A robot's left thumb swings across the palm on a servo, and bends by an actuator of its own. This piece joins the two. Datum: the servo's axis, at the face where the thumb meets the palm.

- Servo horn: 12 mm round with flats 7.5 apart, reaching 4 mm below the datum; 0.8 N m at most. The piece goes on from the side and is bonded there.
- The palm's hollow is 30 mm across at the datum. Swing: 101°.
- First thumb joint: 40.4 below and 21 to the gripping side, with the thumb's line leaning 30°. The thumb bone there is 12.8 mm wide.
- Actuator case 8 x 13 x 26 mm, from 14 to 40 mm above that joint, 6.5 off the thumb's line toward the palm. It tilts a little as it works and pulls 100 N at most.
- Pins: joint 2.5 mm; actuator tail 2 mm, 38 above the joint in the middle of the case; a link's anchor 2 mm, 5.5 from the joint: 4.1 to the thumb's back and 3.7 toward its tip.
- The actuator's leads must get out. 100 a year.

The actuator is the largest thing inside, so the upper part is a round barrel of 25 mm about it, set 2 mm off the thumb's line toward the case. Below the case only the rod and the joint remain, and the barrel steps down to a neck of about 20 x 21 mm.

The neck is slotted 13.5 mm wide for the 12.8 mm thumb bone, which leaves cheeks of nearly 4 mm. The pocket for the case has extra depth on one side for its tilt. Three pin holes cross the piece from one side and end blind under the skin. A 4 mm hole in the barrel lets the leads out. The case slides in from below, and its leads of up to 1 mm must come up with it. On the flanks the pocket leaves only 0.25 mm beside the case, so the hole is on the side that faces the palm, where the room for the tilt leaves 1.75 mm. The case must have its leads on that side too: the actuator's maker is asked to bring them out there, 19 mm above the case's lower end.

The top is cut flat at the datum, 30° to the barrel, and kept within 28.6 mm so that it turns in the palm's hollow. A pocket 4 mm deep, open to one side, slides over the horn's flats, which carry the torque. The bond fills the 0.25 mm of play beside them and is all that keeps the thumb from sliding off again.

A leaning body with a closed pocket, at 100 a year, is work for sintered PA12.

The part in FreeCAD (millimetres):

```python
"""Thumb base left."""

import math

import FreeCAD as App
import Part
from FreeCAD import Vector

PRINT_PLAY = 0.25  # round what sits in a printed piece
FAR = 400


def polar(r, degrees):
    return r * math.cos(math.radians(degrees)), r * math.sin(math.radians(degrees))


def spline(points, first, last):
    """A smooth cubic edge through points at even parameters, with the end tangents first and last."""
    n = len(points) - 1
    ways = [first, *((b - a) * 0.5 for a, b in zip(points, points[2:])), last]
    for _ in range(60):
        for k in range(1, n):
            ways[k] = ((points[k + 1] - points[k - 1]) * 3 - ways[k - 1] - ways[k + 1]) * 0.25
    third = 1 / 3
    poles = [points[0], points[0] + first * third]
    poles += [(points[k] + ways[k] * third) * 2 - points[k + 1] + ways[k + 1] * third for k in range(1, n)]
    poles += [points[n] - last * third, points[n]]
    curve = Part.BSplineCurve()
    curve.buildFromPolesMultsKnots(poles, [4] + [1] * (n - 1) + [4], [float(k) for k in range(n + 1)], False, 3)
    return curve.toShape()


def section(x, y0, y1, z0, z1, n):
    """The outline across a limb at x: y0 to y1 wide, z0 to z1 high. n: 2 an ellipse, 3 full, 6 nearly square. Rows run down, front is up."""
    y, half, edges = (y0 + y1) / 2, (y1 - y0) / 2, []
    for high in (z1, z0):
        fine = []
        for k in range(401):
            t = k * math.pi / 400
            rise = abs(math.sin(t)) ** (2 / n) if 0 < k < 400 else 0
            fine.append(Vector(y + half * math.copysign(abs(math.cos(t)) ** (2 / n), math.cos(t)), -high * rise, -x))
        run = [0]
        for a, b in zip(fine, fine[1:]):
            run.append(run[-1] + (b - a).Length)
        points = [fine[0]]
        for k in range(1, 12):
            s = run[-1] * k / 12
            i = max(j for j in range(400) if run[j] <= s)
            points.append(fine[i] + (fine[i + 1] - fine[i]) * ((s - run[i]) / (run[i + 1] - run[i])))
        points.append(fine[-1])
        way = Vector(0, -math.copysign(run[-1] / 12, high), 0)
        edges.append(spline(points, way, way * -1))
    return Part.Wire(edges)


def rounded(s, depth):
    """Rows that close the end s over depth: a barrel about z, which narrows at its tip, for draft."""
    x, y0, y1, z0, z1, n = s
    y, out = (y0 + y1) / 2, []
    for f in (0.12, 0.2, 0.3, 0.4, 0.5, 0.6, 0.7, 0.8, 0.87, 0.93, 0.97, 0.99, 1):
        fz = 1 - (1 - f) ** 4 * 1.3
        out.append((x + depth * (1 - math.sqrt(1 - f * f)), y + (y0 - y) * f, y + (y1 - y) * f, z0 * fz, z1 * fz, n))
    return out


def even(rows):
    """Rows at even steps, on curves that pass through the given ones and never overshoot them: a loft through uneven sections bulges."""
    steps = [math.hypot(b[0] - a[0], max(abs(v - u) for u, v in zip(a[1:5], b[1:5]))) for a, b in zip(rows, rows[1:])]
    rates = [[(v - u) / h for u, v in zip(a, b)] for a, b, h in zip(rows, rows[1:], steps)]
    slopes = [rates[0], *([2 * p * q / (p + q) if p * q > 0 else 0 for p, q in zip(a, b)] for a, b in zip(rates, rates[1:])), rates[-1]]
    out, count = [], 20
    for i in range(count):
        s, k = i * sum(steps) / (count - 1), 0
        while k < len(steps) - 1 and s > steps[k]:
            s, k = s - steps[k], k + 1
        t, h = s / steps[k], steps[k]
        out.append([(1 + 2 * t) * (1 - t) ** 2 * a + t * (1 - t) ** 2 * h * p + t * t * (3 - 2 * t) * b + t * t * (t - 1) * h * q for a, b, p, q in zip(rows[k], rows[k + 1], slopes[k], slopes[k + 1])])
    return out


def limb(rows, wall, depth):
    """A smooth solid down through rows (x, y0, y1, z0, z1, n), closed at its last x over depth. With wall: the room inside, which runs past the open end."""
    if wall:
        inner = []
        for k, r in enumerate(rows):
            a, b = rows[max(k - 1, 0)], rows[min(k + 1, len(rows) - 1)]
            sides = [r[i] + wall * math.hypot(1, (b[i] - a[i]) / (b[0] - a[0])) * (1 if i % 2 else -1) for i in range(1, 5)]
            inner.append((r[0], *sides, r[5]))
        inner[0] = (inner[0][0] - 1, *inner[0][1:])
        rows = inner
    last = (rows[-1][0] - wall, *rows[-1][1:])
    rows = rows[:-1] + rounded(last, -(depth - wall))[::-1]
    return Part.makeLoft([section(*r) for r in even(rows)], True, False, False, 8)


def block(x0, x1, y0, y1, z0, z1):
    return Part.makeBox(x1 - x0, y1 - y0, z1 - z0, Vector(x0, y0, z0))


GROOVE = (0.8, 0.6)
LEVER = 6.5
LINK_ARM = 5.5
LINK_ANGLE = -42
LINK_PIN = polar(LINK_ARM, LINK_ANGLE)
DIGIT_ROOM = 11.5
THUMB_PINS = (18, -8.2)
ACTUATOR, ACTUATOR_Z, ACTUATOR_EDGE = (8, 13, 26), 14, 2.5  # a hand maker's own actuator, shorter than those of the catalogues
ACTUATOR_TAIL = (-LEVER, ACTUATOR_Z + ACTUATOR[2] - 2)
ACTUATOR_SWING = 1.5
THUMB_TILT = 30
THUMB_BASE = 42
THUMB_AT = (
    App.Placement(Vector(0, 0, -4), App.Rotation(Vector(0, 1, 0), THUMB_TILT))
    * App.Placement(Vector(0, 0, 0), App.Rotation(Vector(0, 0, 1), 180))
    * App.Placement(Vector(0, 0, -THUMB_BASE), App.Rotation())
)
THUMB_BARREL, THUMB_STEP, THUMB_RING, THUMB_LEAD = (25, -2), 15, 7, 33  # across, and off the axis; above the first joint: the step to the neck, the ring on the neck, the hole for the leads
THUMB_NECK_ROWS = [(-THUMB_STEP - 1, -11, 9.5, -10.5, 10.5, 2.3), (-2, -10.5, 10, -10.5, 10.5, 2.6), (9.5, -10, 10, -10.3, 10.3, 2.8)]
HORN = (12, 7.5, 4)  # on the servo's shaft: across, over its flats, deep
DIGIT_PINS = [(2.5, (0, 0)), (2, LINK_PIN), (2, ACTUATOR_TAIL)]  # through the piece that carries a digit: size and place


def digit_room(half, start, edge):
    """What a digit needs of the piece that carries it; the actuator's pocket begins at start."""
    thick, wide = ACTUATOR[0] / 2, ACTUATOR[1] / 2 + PRINT_PLAY
    pocket = block(-LEVER - thick - ACTUATOR_SWING - PRINT_PLAY, -LEVER + thick + 0.4, -wide, wide, start - 0.6, ACTUATOR_Z + ACTUATOR[2] + 0.6)
    upright_edges = [e for e in pocket.Edges if e.BoundBox.ZLength > 1]
    return [
        pocket.makeFillet(edge, upright_edges),
        block(-12, -LEVER + 2.5, -2.5, 2.5, 0, ACTUATOR_Z + 1),
        block(-30, 30, -half, half, -30, DIGIT_ROOM),
    ]


def blind(d, at, tip):
    """The hole for a pin; its knurl takes up what a printed hole strays."""
    return Part.makeCylinder(d / 2, 50 - (tip - 0.2), Vector(at[0], tip - 0.2, at[1]), Vector(0, 1, 0))


def neck(less=0):
    return limb(THUMB_NECK_ROWS, less, 9.5)


def thumb_base():
    """A round barrel that holds the actuator, stepped down to a neck that holds the first joint."""
    across, off = THUMB_BARREL
    barrel = Part.makeCylinder(across / 2, THUMB_BASE + 6 - THUMB_STEP, Vector(off, 0, THUMB_STEP))
    barrel = barrel.makeChamfer(1, [e for e in barrel.Edges if isinstance(e.Curve, Part.Circle)])
    upright = barrel.fuse(neck()).removeSplitter()

    groove = block(-20, 20, -20, 20, THUMB_RING, THUMB_RING + GROOVE[0]).cut(neck(GROOVE[1]))
    upright = upright.cut([groove] + digit_room(ACTUATOR[1] / 2 + PRINT_PLAY, 0, ACTUATOR_EDGE))
    upright = upright.cut([blind(d, at, THUMB_PINS[1]) for d, at in DIGIT_PINS])
    # toward the palm, where the room for the tilt lets the leads come up with the case
    upright = upright.cut(Part.makeCylinder(2, FAR - LEVER, Vector(-FAR, 0, THUMB_LEAD), Vector(1, 0, 0)))
    upright = upright.removeSplitter()

    r = 28.6 / 2
    end = Part.Arc(Vector(0, -r, 0), Vector(r, 0, 0), Vector(0, r, 0)).toShape()
    sides = Part.makePolygon([Vector(0, r, 0), Vector(-60, r, 0), Vector(-60, -r, 0), Vector(0, -r, 0)])
    strap = Part.Face(Part.Wire([end] + sides.Edges)).extrude(Vector(0, 0, -FAR))
    base = upright.mirror(Vector(0, 0, 0), Vector(0, 1, 0)).transformed(THUMB_AT.toMatrix()).common(strap)

    # it slides onto the horn's flats
    r, flat = HORN[0] / 2 + PRINT_PLAY, HORN[1] / 2 + PRINT_PLAY
    x = -math.sqrt(r * r - flat * flat)
    end = Part.Arc(Vector(x, flat, 0), Vector(-r, 0, 0), Vector(x, -flat, 0)).toShape()
    sides = Part.makePolygon([Vector(x, -flat, 0), Vector(FAR, -flat, 0), Vector(FAR, flat, 0), Vector(x, flat, 0)])
    horn = Part.Face(Part.Wire([end] + sides.Edges)).extrude(Vector(0, 0, -HORN[2]))
    return base.cut(horn).removeSplitter()


result = thumb_base()
Part.show(result)
```
